A gimbal motor's rear bearing is pressed into an aluminium seat that loosens as it warms to 80 °C. This part must keep the outer ring fast at any temperature. It doesn't move.

- Bearing: outer ring 42 mm outside and 38.4 mm inside. It stands 0.2 mm proud of the carrier's face.
- The inner ring turns, and is 33.6 mm outside.
- Carrier: six M2.5 threads on a 49 mm circle, 60° apart.
- Beyond a 58 mm circle the carrier has openings for leads, which must stay free.
- The screws are 8 mm long and must enter the carrier by at least 4.5 mm; one also holds a 1 mm clip.
- The camera can pull the bearing forward with 39 N.

We build 800 motors a year, with one of these in each.

A flat ring does the whole job, so it is laser cut from 2 mm 5052 sheet, with no tool to pay for.

The bearing's 0.2 mm of height makes it work: the screws pull the plate down outside the ring, and it bends slightly and stays sprung on it. If the ring were flush, the plate could rest on the carrier and clamp nothing.

The bore is 39 mm. It covers 1.5 mm of the outer ring all round and clears the turning inner ring by 2.7 mm. The outside is 56 mm, which leaves about 2 mm of metal beyond the 2.7 mm screw holes and stays inside the 58 mm circle. With 2 mm of plate, the screws still enter 5.8 mm, or 4.8 mm under the clip.

They are tightened evenly and lightly, to about 0.15 N m, since the pull to resist is only 39 N.

The part in build123d (millimetres):

```python
"""Bearing retainer."""

import math
from build123d import *

CLEAR = {2: 2.2, 2.5: 2.7, 3: 3.4}
SMALL_M = 2.5
RETAINER_D, RETAINER_T, RETAINER_SCREWS, RETAINER_PCD = 56, 2, 6, 49  # clamps the rear outer ring
CLIP_ANGLE = 270
SHOULDER_D = 39


def polar(r, angle):
    return r * math.cos(math.radians(angle)), r * math.sin(math.radians(angle))


def circle_of(diameter, count, start=0):
    return [polar(diameter / 2, start + 360 * k / count) for k in range(count)]


RETAINER_HOLES = circle_of(RETAINER_PCD, RETAINER_SCREWS, CLIP_ANGLE)


def chamfered(corners):
    """The corners of a closed section, with each chamfer opened into its two ends."""
    points = []
    for k, (d, z, *size) in enumerate(corners):
        for other in (corners[k - 1], corners[(k + 1) % len(corners)]) if size else ():
            part = size[0] / math.hypot((other[0] - d) / 2, other[1] - z)
            points.append((d + (other[0] - d) * part, z + (other[1] - z) * part))
        points += [] if size else [(d, z)]
    return points


def section(corners):
    with BuildSketch(Plane.XZ) as sketch:
        Polygon(*[(d / 2, z) for d, z in chamfered(corners)], align=None)
    return sketch.sketch


def band(bore, outside, z0, z1):
    return section([(bore, z0), (outside, z0), (outside, z1), (bore, z1)])


with BuildPart() as retainer:
    revolve(band(SHOULDER_D, RETAINER_D, 0, RETAINER_T), Axis.Z)
    with Locations(RETAINER_HOLES):
        Hole(CLEAR[SMALL_M] / 2, RETAINER_T)

result = retainer.part
```
